Design the moving lid of a small relief valve on a vacuum vessel. It rests on a flat seat 34 mm across, which has a central bowl 28 mm wide and 2 mm deep. It seals with a bought FKM O-ring, 25 mm bore and 3.5 mm cord, that must travel with the lid and come off for wiping. Take the seat's face as datum. A guided stem comes up through the seat; its 3.9 mm shoulder stops 0.9 mm below the face when the valve is shut, and an M3 thread 4 mm long stands above the shoulder. A spring on the stem pulls down with 13.5 N. Under vacuum the atmosphere adds about 68 N. The lid lifts 3 mm to let out nitrogen, water vapour and process gas. 600 a year.

Water and process gas pass this lid, so it's 304L, turned from bar.

The O-ring needs a home that holds it without glue. I turn a 26 mm core under the head, which stretches the 25 mm ring by 4%, and leave a 27.6 mm lip below it. The ring must stretch 10% to pass the lip, so it can't fall off when the valve opens, yet fingers can remove it. The lip dips 0.9 mm into the seat's 28 mm bowl with 0.2 mm to spare all round.

Core and lip together are 4 mm tall. With the stem's shoulder against the lip, the head sits 3.1 mm above the seat and squeezes the 3.5 mm cord by 0.4. The head is 33 mm across, enough to back the whole ring.

The M3 hole is blind and leaves 2.3 mm of solid head, so there's no leak path along the thread.

The model, in CadQuery:

```python
"""Relief poppet. Its O-ring is stretched into the groove under z = 0, the head's underside, 3.1 mm above the seat's face when shut."""

import cadquery as cq

LID_D = 33
LID_T = 4.5
STEM_THREAD = 4
LID_TAP = (1, 2.2)
LID_GROOVE = (26, 3)
LID_LIP = 27.6

result = (
    cq.Workplane("XY")
    .circle(LID_D / 2)
    .extrude(LID_T)
    .faces(">Z")
    .edges()
    .chamfer(1.5)
    .faces("<Z")
    .workplane()
    .circle(LID_GROOVE[0] / 2)
    .extrude(LID_GROOVE[1])
    .faces("<Z")
    .workplane()
    .circle(LID_LIP / 2)
    .extrude(STEM_THREAD - LID_GROOVE[1])
    .faces("<Z")
    .edges()
    .chamfer(0.7)
    .faces("<Z")
    .workplane()
    .hole(3, STEM_THREAD + LID_TAP[0])
    .faces("<Z")
    .workplane()
    .hole(2.5, STEM_THREAD + LID_TAP[1])
)
```
